- Drives the slewing ring of an excavator grab from a hydraulic motor; two work on each ring, 300 a year.
- Ring: internal gear, 60 teeth, module 6, 20 degrees, profile shift 0.5, tip diameter 356 mm. The motor's axis is 144 mm from the ring's.
- Motor shaft: 1 1/4 in involute spline, 14 teeth, pitch 12/24, 30 degrees, 38 mm long, below a 40 mm collar; M8 thread in its end.
- Heights below the motor's flange: collar shoulder 37 mm, shaft end 75 mm, gear teeth from 35 to 98 mm, a plate at 99 mm.
- Torque up to 800 Nm in both directions at 50 rpm, with shocks when the grab hits something.
- Runs in grease.

A centre distance of 144 mm at module 6 leaves 60 - 144 / 3 = 12 teeth. Unshifted, so few would be undercut at the root; a shift of 0.5, matching the ring's, prevents it and gives a 90 mm tip diameter. I take 0.3 mm off the tooth thickness for backlash.

800 Nm on a 36 mm pitch radius is 22 kN at the teeth. They are 50 mm wide, all of it in mesh. For that load and the shocks I use 16MnCr5, hobbed and then case hardened: a hard flank over a tough core.

The shaft is only 38 mm long, so the lower end has a recess 44 mm wide and 11 mm deep. A washer and screw in it pull the hub up against the collar, with 1 mm left beyond the shaft's end. Under the tooth roots 9.5 mm of wall remains there. The splines are broached right through, and the seating face is ground after hardening so that the pinion runs true.

The model, in build123d:

```python
"""Pinion. z = 0 is its lower end, 87 mm below the motor's flange, and z points up to the motor."""

import math
from build123d import *

def polar(centre, radius, angle):
    return centre[0] + radius * math.cos(math.radians(angle)), centre[1] + radius * math.sin(math.radians(angle))


MODULE = 6
PINION_TEETH = 12
SHIFT = 0.5
BACKLASH = 0.3
PINION_W, PINION_RECESS, PINION_SUNK = 50, 44, 11
SPLINES, SPLINE_MODULE, SPLINE_ANGLE = 14, 25.4 / 12, 30  # motor shaft 1 1/4 in, ANSI B92.1, pitch 12/24, flat root, side fit
HUB_SPLINE = (3.38, 27.6, 32.5)
SPLINE_BORE = HUB_SPLINE[1]


def section(*points):
    """Half the section of a round piece, from its (diameter, z) corners."""
    with BuildSketch(Plane.XZ) as half:
        Polygon(*[(d / 2, z) for d, z in points], align=None)
    return half.sketch


def involute_flank(teeth, thickness, start, tip, module=MODULE, angle=20):
    """Points of a flank between two radii, as radius and degrees from the middle of the tooth."""
    pitch, pressure = module * teeth / 2, math.radians(angle)
    base = pitch * math.cos(pressure)
    start = max(start, base + 0.1)
    rolls = [math.tan(math.acos(base / start)) * (1 - k / 5) + math.tan(math.acos(base / tip)) * k / 5 for k in range(6)]
    return [(base * math.hypot(1, t), math.degrees(thickness / (2 * pitch) + math.tan(pressure) - pressure - t + math.atan(t))) for t in rolls]


def involute_teeth(teeth, thickness, root, tip, *form):
    """Teeth of the given thickness on the pitch circle, between the root and tip radii; the first lies on +x."""
    flank = involute_flank(teeth, thickness, root, tip, *form)
    start = flank[0][0]
    foot = flank[0][1] + math.degrees(0.5 * (start - root) / root)
    with BuildSketch() as wheel:
        with BuildLine():
            for k in range(teeth):
                mid, step = 360 * k / teeth, 360 / teeth
                rise, fall = ([polar((0, 0), r, mid + side * half) for r, half in flank] for side in (-1, 1))
                Spline(rise)
                ThreePointArc(rise[-1], polar((0, 0), tip, mid), fall[-1])
                Spline(fall)
                ThreePointArc(polar((0, 0), root, mid + foot), polar((0, 0), root, mid + step / 2), polar((0, 0), root, mid + step - foot))
                if start > root + 0.01:
                    for side, end in ((-1, rise[0]), (1, fall[0])):
                        TangentArc(polar((0, 0), root, mid + side * foot), end, tangent=polar((0, 0), 1, mid + side * (foot - 60)))
        make_face()
    return wheel.sketch


TOOTH = MODULE * (math.pi / 2 + 2 * SHIFT * math.tan(math.radians(20)))
PINION_TIP = MODULE * (PINION_TEETH + 2 + 2 * SHIFT)
PINION_INSIDE = [(PINION_RECESS, 0), (PINION_RECESS, PINION_SUNK), (SPLINE_BORE, PINION_SUNK), (SPLINE_BORE, PINION_W - 3), (SPLINE_BORE + 6, PINION_W)]


def splines(width, minor, major):
    return involute_teeth(SPLINES, width, minor / 2, major / 2, SPLINE_MODULE, SPLINE_ANGLE)


with BuildPart() as pinion:
    extrude(involute_teeth(PINION_TEETH, TOOTH - BACKLASH, PINION_TIP / 2 - 2.25 * MODULE, PINION_TIP / 2), PINION_W)
    revolve(section((0, 0), *PINION_INSIDE, (0, PINION_W)), Axis.Z, mode=Mode.SUBTRACT)
    extrude(splines(*HUB_SPLINE), PINION_W, dir=(0, 0, 1), mode=Mode.SUBTRACT)

result = pinion.part
```
